- Moves the air in a 120 mm fan: 28 l/s free, 23 Pa shut off, at about 2,000 rpm, anticlockwise seen from the inlet.
- Datum: fan axis at the outlet face, z towards the inlet at z = 25.
- Throat of the frame: radius 56.8 at z = 4, 56.97 at z = 22.6. Four struts end at z = 4.
- Carried by a steel cup of 0.8 mm sheet: radius 22.5, z = 9 to 22, edge radius 3.2, six holes of 3 mm at radius 15. The joint must hold without glue.
- Keep a radius of 9 mm clear above the cup for a riveting tool. Coils inside the cup reach z = 17.3.
- The finished rotor must be balanced by adding weight.
- Air up to 60 °C, continuous running, quiet.
- Yearly need: 40,000.

Leakage past the tips costs pressure, so the tip radius is 56.3 mm, only 0.5 mm inside the throat at its narrowest. The material must not creep or swell into that gap: PPS with 40% glass, moulded over the cup. Plastic runs through the cup's six holes and spreads into heads behind them, which locks the hub without glue.

There are nine blades. Seen along the axis they do not overlap, so the mould opens without slides. Each blade has its own pin gate, so all fill alike and the rotor starts near balance. Nine pockets in the hub's rim, 2.5 mm deep, take putty for the rest.

Each blade's edge sweeps forward by 1.45° a millimetre, so the tip leads the root by about 45°. A blade then crosses a strut gradually, which is quieter. The blades end at z = 6, 2 mm clear of the struts. Each carries three small ribs, 0.3 mm high.

The part in CadQuery (millimetres):

```python
"""Impeller."""

import cadquery as cq
from math import cos, degrees, radians, sin, tan

fan_t = 25
draft = 1
hub_r, hub_top, hub_low, disc_r, ring_r, ring_w, ring_deep, gate_d, gate_angle = 25.4, 23.5, 6, 10, 21, 3, 0.25, 1.2, 20
putty_r, putty_w, putty_span, putty_deep = 24, 1.2, 24, 2.5  # pockets in the hub's rim, in which the finished rotor is balanced with putty to G6.3
blades, tip_r, tip_angle, sweep_back, span, camber, blade_top = 9, 56.3, 35, 1.45, 29, 0.35, 21.5
blade_widths = (3, 3.9, 3.6, 2.8, 1.8)  # round the hub, from the leading edge down
ribs, rib_w, rib_h, rib_from, rib_span = (41, 45.5, 50), 0.6, 0.3, 9, 14
cup_top = 22
cup_r, cup_t, cup_low, cup_bend, key_r, key_d, keys = 22.5, 0.8, 9, 2.4, 15, 3, 6


def polar(r, angle):
    return r * cos(radians(angle)), r * sin(radians(angle))


def turned(*corners):
    """Revolves an outline of (r, z) about z."""
    return cq.Workplane("XZ").polyline(corners).close().revolve(360, (0, 0, 0), (0, 1, 0))


def arc_slot(r, start, end, width, z=0):
    """A round-ended slot along an arc about z."""
    low, high, middle = r - width / 2, r + width / 2, (start + end) / 2
    return (
        cq.Workplane("XY", origin=(0, 0, z))
        .moveTo(*polar(low, start))
        .threePointArc(polar(low, middle), polar(low, end))
        .tangentArcPoint(polar(high, end), relative=False)
        .threePointArc(polar(high, middle), polar(high, start))
        .tangentArcPoint(polar(low, start), relative=False)
        .close()
    )


def around(body, r, start, count):
    """Copies of a body, turned evenly round z."""
    return cq.Workplane("XY").polarArray(r, start, 360, count).eachpoint(lambda loc: body.val().moved(loc))


def strip(z, ahead, behind, outer=tip_r + 1.5, inner=cup_r + 1):
    """A level section between two blade spirals; ahead and behind are (degrees, mm) forward of the leading edge."""
    radii = [inner + (outer - inner) * k / 7 for k in range(8)]
    front, back = ([polar(r, a + degrees(mm / r) - sweep_back * (tip_r - r)) for r in radii] for a, mm in (ahead, behind))
    return cq.Workplane("XY", origin=(0, 0, z)).spline(front).lineTo(*back[-1]).spline(back[::-1]).close()


def loft(strips):
    return cq.Workplane(obj=cq.Solid.makeLoft([s.val() for s in strips]))


def blade_levels():
    """Height, lag behind the leading edge and width of each section of a blade."""
    steps = [k / (len(blade_widths) - 1) for k in range(len(blade_widths))]
    return [(blade_top - s * (blade_top - hub_low), span * (s + camber * s * (1 - s)), w) for s, w in zip(steps, blade_widths)]


def under_blade():
    """The room under a blade, from its middle to just ahead of its leading edge."""
    return loft([strip(z, (1.5 + 4 * (blade_top - z) / (blade_top - hub_low), 0), (-lag, -w / 4), tip_r + 4, cup_r + 1.5) for z, lag, w in blade_levels()])


def make_blade():
    sheet = loft([strip(z, (-lag, w / 2), (-lag, -w / 2)) for z, lag, w in blade_levels()])
    raised = sheet.translate((0, 0, rib_h))
    blade = sheet
    for r in ribs:
        a = -sweep_back * (tip_r - r) - rib_from
        blade = blade.union(arc_slot(r, a - rib_span, a, rib_w).extrude(fan_t).intersect(raised))
    blade = blade.cut(strip(0, (span / 2, 0), (0, 0), tip_r + 3).extrude(fan_t))  # blunt leading edge
    return blade.intersect(cq.Workplane("XY").circle(tip_r).extrude(fan_t))


blade, lean = make_blade(), 0.6 * tan(radians(draft))
flare = under_blade().intersect(
    turned((cup_r + 2, hub_low), (hub_r + 0.02, hub_low), (hub_r + (hub_top - hub_low) * lean, hub_top), (cup_r + 2, hub_top))
)  # the hub's draft turns round under each blade
key = turned((0, cup_top), (key_d / 2, cup_top), (key_d / 2, cup_top - cup_t), (key_d / 2 + 1, cup_top - cup_t), (key_d / 2 + 0.8, cup_top - cup_t - 1), (0, cup_top - cup_t - 1))

hub = (
    cq.Sketch()
    .polygon([
        (cup_r + 0.1, hub_low), (hub_r, hub_low), (hub_r - (hub_top - hub_low) * lean, hub_top), (disc_r + 0.3, hub_top), (disc_r, cup_top),
        (cup_r, cup_top), (cup_r, cup_low), (cup_r + 0.1, hub_low),
    ])
    .vertices(cq.selectors.NearestToPointSelector((cup_r, cup_top, 0)))
    .fillet(cup_bend + cup_t)
    .reset()
    .vertices(cq.selectors.NearestToPointSelector((hub_r, hub_top, 0)))
    .fillet(1.5)
    .reset()
    .push([(ring_r, hub_top)])
    .rect(ring_w, 2 * ring_deep, mode="s")
    .reset()
)
impeller = cq.Workplane("XZ").placeSketch(hub).revolve(360, (0, 0, 0), (0, 1, 0))

# heads that lock the hub through the cup's holes
impeller = impeller.union(around(key, key_r, 0, keys))

# stubs of the pin gates, one to a blade, sunk in their ring
gates = (
    cq.Workplane("XY", origin=(0, 0, hub_top - ring_deep))
    .polarArray(ring_r, gate_angle, 360, blades)
    .circle(gate_d / 2)
    .extrude(ring_deep)
)
impeller = impeller.union(gates)

impeller = impeller.union(around(blade.union(flare), 0, tip_angle, blades))

pocket = arc_slot(putty_r, -putty_span / 2, putty_span / 2, putty_w, hub_low).extrude(putty_deep)
impeller = impeller.cut(around(pocket, 0, gate_angle, blades))

result = impeller
```
